A pair of screw bearings must be held in its housing against 1,300 N of thrust. This part does the holding. Take the bearings' exposed face as x = 0, with the housing's open end toward +x.

- Outer ring: 22 mm outside, 17.5 mm inside. The inner ring, up to 12.5 mm across, turns.
- Housing: 35 mm chamber. Its face lies at x = −0.8 and has four M3 threads on a 28 mm circle, 60° either side of horizontal.
- A rotating sleeve, 11.5 mm across, passes through the middle; a rotating nut, 16.2 mm over corners, begins at x = 4.5.
- Straight keys, up to 3 mm thick, must pass on a 29 mm circle, 30° either side of horizontal.
- The bearings' width varies slightly and no shims are wanted.
- Clean, dry air; 300 a year.

Only the outer ring may be touched. The disc is 4 mm thick, which leaves 0.5 mm to the rotating nut, and its 13 mm bore clears the sleeve by 0.75 mm. A relief 19 mm across and 0.5 mm deep leaves contact from 19 to 22 mm, on the outer ring alone.

The housing's face is 0.8 mm back, and the disc never reaches it. All the screw force therefore goes into the bearings at any width, without a shim. Four M3 screws at 0.6 N m give roughly 1 kN each, 4 kN against the 1,300 N thrust.

I turn it from stainless 303, which is stiffer than aluminium in so thin a disc. The pressing face and the 34.8 mm rim, which centres it in the chamber, are cut in one chucking. Four 3.4 mm screw holes and four 4 mm key holes are drilled in a jig. Passivating finishes it.

CAD program (CadQuery, mm):

```python
"""Bearing retainer."""

import math
import cadquery as cq

SMALL_CHAMFER = 0.3
CLEAR = {2: 2.2, 2.5: 2.7, 3: 3.4, 4: 4.3, 5: 5.5}


def around(circle, angles):
    """Points on a bolt circle about the X axis; the angles start at +Y."""
    return [(circle / 2 * math.cos(math.radians(a)), circle / 2 * math.sin(math.radians(a))) for a in angles]


NUT_CIRCLE, NUT_ANGLES = 29, (30, 150, 210, 330)
SHOULDER_D = 19
CHAMBER_D = 35
RETAINER_D, RETAINER_T, RETAINER_BORE, RETAINER_RELIEF = CHAMBER_D - 0.2, 4, 13, 0.5
BOLT_CIRCLE, BOLT_ANGLES = 28, (60, 120, 240, 300)  # clearance holes for the M3 screws into the housing's face
ACCESS_D = 4  # the straight keys pass through these holes, on NUT_CIRCLE

relief = cq.Workplane("YZ").circle(SHOULDER_D / 2).extrude(RETAINER_RELIEF)

retainer = (
    cq.Workplane("YZ")
    .circle(RETAINER_D / 2)
    .circle(RETAINER_BORE / 2)
    .extrude(RETAINER_T)
    .edges("%CIRCLE")
    .edges(cq.selectors.RadiusNthSelector(-1))
    .chamfer(SMALL_CHAMFER)
    .cut(relief)
    .pushPoints(around(BOLT_CIRCLE, BOLT_ANGLES))
    .circle(CLEAR[3] / 2)
    .cutBlind(RETAINER_T)
    .pushPoints(around(NUT_CIRCLE, NUT_ANGLES))
    .circle(ACCESS_D / 2)
    .cutBlind(RETAINER_T)
)

result = retainer
```
